This is one of two mirror-image jaws of a one-handed bolt cutter, whose edges meet head on along y = 0; x runs back from the edge's tip and y away from the other jaw. It rocks 9.6° on a 6.9 mm pin at (23.5, 10.25) between two straps 4.15 mm apart, whose front edges lie at x = 16.25 and must stop the work while it is still on the cutting edge, and a 4.9 mm pin at (56.5, 12.25), in a fork 4.2 mm wide, drives its tail with up to 1.84 kN. A 4 mm roller, 4 mm long and centred at (23.5, 0) when shut, must lie half in each jaw to keep them in step; the edge takes 4.5 kN in each of 10,000 cuts and 8.4 kN at worst, should have 58 HRC, and 100,000 jaws are needed a year.

The edge must be hard while the body survives 10.2 kN at the pin, so I use 4 mm 42CrMo4 strip, bought quenched and tempered, and harden only where needed. It is blanked, reamed to 7 and 5 mm, bevelled, induction hardened and ground. I accept 56 HRC at the edge, two short of the wish, to keep the body tough.

The edge runs 18 mm, so it ends 1.75 mm behind the straps' front when shut and still just under them when open. Two 34° bevels leave a 0.4 mm land, which lets the edges meet despite some side play.

The roller's seat has a 2.05 mm radius and flanks at 25°. It notches the tension side under the pin, so the hardened zone takes it in as well, and 4.7 mm of metal remains up to the pivot hole. The back rises to almost y = 20 mm at the pin, where bending is greatest, and falls to a 10.3 mm tail.

The part in CadQuery (millimetres):

```python
"""Far jaw."""

from math import radians, sin, tan
import cadquery as cq

EDGE_BREAK = 0.4  # die roll and tumbling, round the jaws and straps
JAW_T = 4
PIVOT, EYE = (23.5, 10.25), (56.5, 12.25)
PIVOT_D = 7
HOLE_D = 5
EDGE_Z, BEVEL = -1.2, 34
EDGE_LENGTH, RUN_OUT = 18, 1.5  # the edge ends between the straps, so these stop the wire on it
LAND = 0.4  # between the long bevel and a short one underneath
SEAT_R = 2.05
SEAT_FLANK = 25
SEAT_APEX, SEAT_MOUTH = SEAT_R / sin(radians(SEAT_FLANK)), 0.4
SEAT_HALF = (SEAT_APEX - SEAT_MOUTH) * tan(radians(SEAT_FLANK))
SEAT = [(PIVOT[0] - SEAT_HALF, SEAT_MOUTH, 0.5), (PIVOT[0], SEAT_APEX, SEAT_R), (PIVOT[0] + SEAT_HALF, SEAT_MOUTH, 0.5)]
JAW = [(0, 0, 0), (EDGE_LENGTH + RUN_OUT, 0, 0), *SEAT, (27.5, 1, 2), (30, 3, 2), (62, 7.3, 5), (62, 17.6, 5),
       (43, 17.6, 80), (20, 20.8, 20), (7.5, 12.6, 40), (0, 3.4, 2)]


def outline(corners):
    """The face inside a list of corners."""
    points = [(x, y) for x, y, _ in corners]
    face = cq.Sketch().polygon([*points, points[0]])
    for x, y, radius in corners:
        if radius:
            face = face.vertices(cq.NearestToPointSelector((x, y, 0))).fillet(radius).reset()
    return face


jaw = (
    cq.Workplane("XY", origin=(0, 0, JAW_T / 2))
    .placeSketch(outline(JAW))
    .extrude(-JAW_T)
    .faces("|Z")
    .edges()
    .fillet(EDGE_BREAK)
)
for centre, diameter in ((PIVOT, PIVOT_D), (EYE, HOLE_D)):
    jaw = jaw.moveTo(*centre).hole(diameter)

for side, end in ((1, EDGE_LENGTH + RUN_OUT), (-1, PIVOT[0])):  # the short bevel runs out into the seat
    bevel = (
        cq.Workplane("XY", origin=(0, 0, EDGE_Z + side * LAND / 2))
        .transformed(rotate=(90 + side * BEVEL, 0, 0))
        .placeSketch(outline([(-1, 0, 0), (end, 0, RUN_OUT), (end, side * JAW_T, 0), (-1, side * JAW_T, 0)]))
        .extrude(2 * JAW_T, both=True)
    )
    jaw = jaw.cut(bevel)

result = jaw
```
